- This shaft takes a robot's drive from one gear to a bevel gear at each end. One is needed a year.
- Positions are in mm from the shaft's middle, plus toward the rear.
- End bearings 12 x 24 x 6, inner ring 15.8 outside: at -182 to -176 and at 176 to 182.
- Middle bearing 15 x 28 x 7, inner ring 19.2 outside: at 62 to 69.
- Driven gear: bore 14, hub at 73 to 83, with a 3 mm cross pin at 78.
- Brake hub: bore 14, at 126 to 144, for a 5 mm parallel key 18 long.
- Bevel gears: bore 12, outside the end bearings, with 3 mm cross pins at ±190. Their tooth force acts at ±202.5, 13.8 from the axis.
- Room: a motor's flank lies 17.5 from the axis between -56 and 62; crossing shafts and their chains limit the ends to ±210.
- Torque: 10 N m peak, which one end may have to take alone; the brake adds 4 N m at a halt. 925 rpm.

Gear, brake and middle bearing all sit behind the middle, so the shaft steps down toward the rear: 17.46, 15, 14 and 12 mm. Each of them slides on from that end, past smaller diameters.

It is turned from 17.46 mm bright bar of 42CrMo4. From -174 to 62 the bar keeps its bought size, which saves turning and stiffens the longest span; it still clears the motor by 8.8 mm. The bar's shoulder locates the middle bearing. At the front end bearing a 2 mm collar of 14 mm comes first, because the full bar would reach beyond the 15.8 mm inner ring.

The weakest section is the 12 mm end with its pin hole. Its torsion modulus is π12³/16 - 3 x 12²/6 = 267 mm³, so 10 N m gives 37 MPa. The tooth force of the overhung bevel gear, 10 N m / 13.8 mm = 725 N, also bends this section, on a lever of 12.5 mm: 9.1 N m on π12³/32 - 3 x 12²/6 = 98 mm³ gives 93 MPa. Together that is √(93² + 3 x 37²) = 113 MPa. Under the end bearing the lever is 23.5 mm but there is no hole, and the sum comes to about the same. This is still low for this steel, even if hole and shoulder double it locally.

The bearing seats are ground. The keyway is 3 mm deep. The shaft is 412 mm long.

CAD program (CadQuery, mm):

```python
"""Main shaft. Each bearing is pressed on a short seat, up to a shoulder."""

import cadquery as cq

BOTH = (1, -1)
T10 = 9.53
LEAD_IN = 0.5
PIN = 3  # ISO 8752 spring pins carry the torque of many hubs
WHEELBASE = 460
SHAFT_D = 12
MOTOR_FACE = 62
SPUR_HUB_Y = MOTOR_FACE + T10 + 1.5
SPUR_HUB_L = 10
MAIN_BAR, GEAR_SEAT, KEY_W, KEY_DEPTH = 17.462, 14, 5, 3  # DIN 6885 key
BRAKE_Y = 150
BRAKE_FLANGE = 6
BRAKE_HUB = 18
MAIN_PEDESTAL_Y = 48
BEVEL_PIN = 40
MAIN_SHAFT_END = 24


def steps(z, *lengths):
    """The profile of a stepped round from z on: (diameter, z at its end) for each step."""
    outline = [(0, z)]
    for d, end in lengths:
        outline, z = outline + [(d / 2, z), (d / 2, end)], end
    return outline + [(0, z)]


BEARINGS = {"6901": (12, 15.8, 24, 6), "6902": (15, 19.2, 28, 7)}  # bore, inner ring, outside, width
KEY_Y = BRAKE_Y - BRAKE_FLANGE - BRAKE_HUB / 2

half, shoulder = WHEELBASE / 2 - MAIN_SHAFT_END, WHEELBASE / 2 - MAIN_PEDESTAL_Y - BEARINGS["6901"][3]
seat, _, _, width = BEARINGS["6902"]

profile = steps(
    -half,
    (SHAFT_D, -shoulder),
    (GEAR_SEAT, 2 - shoulder),
    (MAIN_BAR, MOTOR_FACE),
    (seat, MOTOR_FACE + width + 1),
    (GEAR_SEAT - 0.02, shoulder),
    (SHAFT_D, half),
)
shaft = (
    cq.Workplane("XZ")
    .polyline(profile)
    .close()
    .revolve(360, (0, 0), (0, 1))
    .faces("<Z or >Z")
    .edges()
    .chamfer(LEAD_IN)
)

keyway = (
    cq.Workplane("YZ", origin=(GEAR_SEAT / 2 - KEY_DEPTH, 0, KEY_Y))
    .slot2D(BRAKE_HUB, KEY_W, 90)
    .extrude(GEAR_SEAT)
)

# The holes for the spring pins, along x through the shaft
pin_heights = [s * (WHEELBASE / 2 - BEVEL_PIN) for s in BOTH] + [SPUR_HUB_Y + SPUR_HUB_L / 2]
pins = (
    cq.Workplane("YZ")
    .pushPoints([(0, z) for z in pin_heights])
    .circle(PIN / 2)
    .extrude(MAIN_BAR, both=True)
)

result = shaft.cut(keyway).cut(pins)
```
